- Floor of a toy robot's right foot. It ties the foot's cover, its leg and two soft pads together.
- Datum: the middle of the foot on the table. Places are (outboard, back) along the foot's own axes.
- Cover: its opening is an oval 53.8 × 75. On the inner side a wall of 19.3 radius, centred at (−38.7, 2.2), cuts into it. Its two screw bosses, at (8.2, −15.6) and (11.7, 10.3), end 4.8 high.
- Leg: stands 4.8 high on this part, with screws at (−11.3, −1.8) and (−9.4, 7.2).
- All screws are 2.6 × 8, driven from below, heads 4.9 across; they must not touch the table.
- Pads, 18 × 6, at (0, ±31), stand on the table. They drop in from above. Their flanges, 20.6 × 8.6 and 1.2 thick, rest 3.1 high, and ribs of the cover hold them down.
- Load: 70 N from the leg.
- The robot weighs 600 g and must survive falls from 850 mm.
- 30,000 a year.

The plate faces the table, so it needs no special finish. It must be tough, though: a fall on the feet brings up to 0.6 kg × 9.81 m/s² × 0.85 m = 5 J. Moulded ABS is tough and cheap, so it is the choice; drop tests must still show that the plate and its bosses hold.

It is a 2.5 mm plate, 53.2 × 74.4 mm, which leaves 0.3 mm all round in the cover. A notch of 19.5 mm radius clears the cover's inner wall. The underside is 0.6 mm off the table, so the pads carry the robot. If someone leans on it, they sink and the plate itself takes the load.

Four bosses, 7.9 mm across, rise to 4.8 mm and meet leg and cover. Wells 5.4 mm wide run up inside them and leave 1.6 mm under the screw heads, which end 0.4 mm inside the plate.

Two slots, 18.2 × 6.2 mm, let the pads through but hold their flanges. Three lengthwise ribs, 4 mm high, stiffen the plate between the pads. Everything rises from one flat plate, so the mould opens straight up and down.

The part in CadQuery (millimetres):

```python
"""Right sole, drawn in its place on the robot: x = y = 0 is the robot's centre line, z = 0 the table, and the face looks along -y.

The foot's middle is at (-38.7, 5.5), with the toe turned out by 12 degrees. The left sole is drawn first and then mirrored.
"""

import math
import cadquery as cq

SHELL = 2.5  # wall of the outer shells
THIN = 1.6  # left under the screw heads
DRAFT = 1
CLEAR = 2.9
HEAD_ROOM = 5.4
TUBE = 8.2
CRANK = (10, 33)
THROW = 2.5
CAM_ARM, LEG_L, LEG_SLOPE = 18, 14.5, 15  # sizes of drive and leg; here they only place the leg's screws and the notch
SWING = math.degrees(math.asin(THROW / CAM_ARM))
HIP_X = CRANK[0] - CAM_ARM
THIGH_X = LEG_L * math.cos(math.radians(LEG_SLOPE))
KNEE_X = HIP_X + THIGH_X
KICK_X = LEG_L * math.cos(math.radians(SWING - LEG_SLOPE)) - THIGH_X  # where a foot goes when it is lifted
SHIN_X = 28
SHIN_Z = 4.8
SHIN_SCREW_Y = 4.6
FOOT = [(29.4, 0.6), (28.6, 7.7), (25, 15), (18.3, 19.8), (9, 21.7), (2.5, 22.1)]
FOOT_LONG = 40
FOOT_AT = (38.7, 5.5)
TOE_OUT = 12
FOOT_SIDE_GAP = 0.4
SOLE_Z, SOLE_TOP, SOLE_NOTCH_R, SOLE_SCREWS = 0.6, 3.1, 19.5, [(50, -8), (48, 18)]
SOLE_RIBS = [(-4, 50), (3, 50), (19, 34)]
RIB_SIZE = (1.4, 4)  # thickness at the tip, height
PAD_SPOTS = (-31, 31)
PAD_SIZE = (18, 6)


def lean(length, draft=DRAFT):
    return abs(length) * math.tan(math.radians(draft))


def pegs(points, z, height, d):
    """Round posts or core pins that stand on z, d across at their tips."""
    return (
        cq.Workplane("XY", origin=(0, 0, z))
        .pushPoints(points)
        .circle(d / 2 + lean(height))
        .extrude(height, taper=DRAFT)
    )


def foot_plane(z):
    return cq.Workplane("XY", origin=(*FOOT_AT, z)).transformed(rotate=(0, 0, TOE_OUT))


def sole_wells():
    return SOLE_SCREWS + [(SHIN_X, KNEE_X - SHIN_SCREW_Y), (SHIN_X, KNEE_X + SHIN_SCREW_Y)]


def make_left_sole():
    thick = SOLE_TOP - SOLE_Z
    sole = foot_plane(SOLE_Z).ellipse(FOOT[0][0] - SHELL - 0.3, FOOT_LONG - SHELL - 0.3).extrude(thick)
    notch = cq.Workplane("XY", origin=(FOOT_SIDE_GAP, -KICK_X, SOLE_Z)).circle(SOLE_NOTCH_R).extrude(thick)
    sole = sole.cut(notch)

    sole = sole.union(pegs(sole_wells(), SOLE_TOP, SHIN_Z - SOLE_TOP, TUBE - 0.3))
    wide, high = RIB_SIZE
    for x, long in SOLE_RIBS:
        rib = (
            foot_plane(SOLE_TOP)
            .center(x, 0)
            .rect(wide + 2 * lean(high), long + 2 * lean(high))
            .extrude(high, taper=DRAFT)
        )
        sole = sole.union(rib)

    sole = sole.cut(pegs(sole_wells(), 0, SHIN_Z - THIN, HEAD_ROOM))
    sole = sole.cut(cq.Workplane("XY").pushPoints(sole_wells()).circle(CLEAR / 2).extrude(SHIN_Z))

    pads = (
        foot_plane(SOLE_Z)
        .pushPoints([(0, y) for y in PAD_SPOTS])
        .slot2D(PAD_SIZE[0] + 0.2, PAD_SIZE[1] + 0.2)
        .extrude(thick)
    )
    return sole.cut(pads)


result = make_left_sole().mirror("YZ")
```
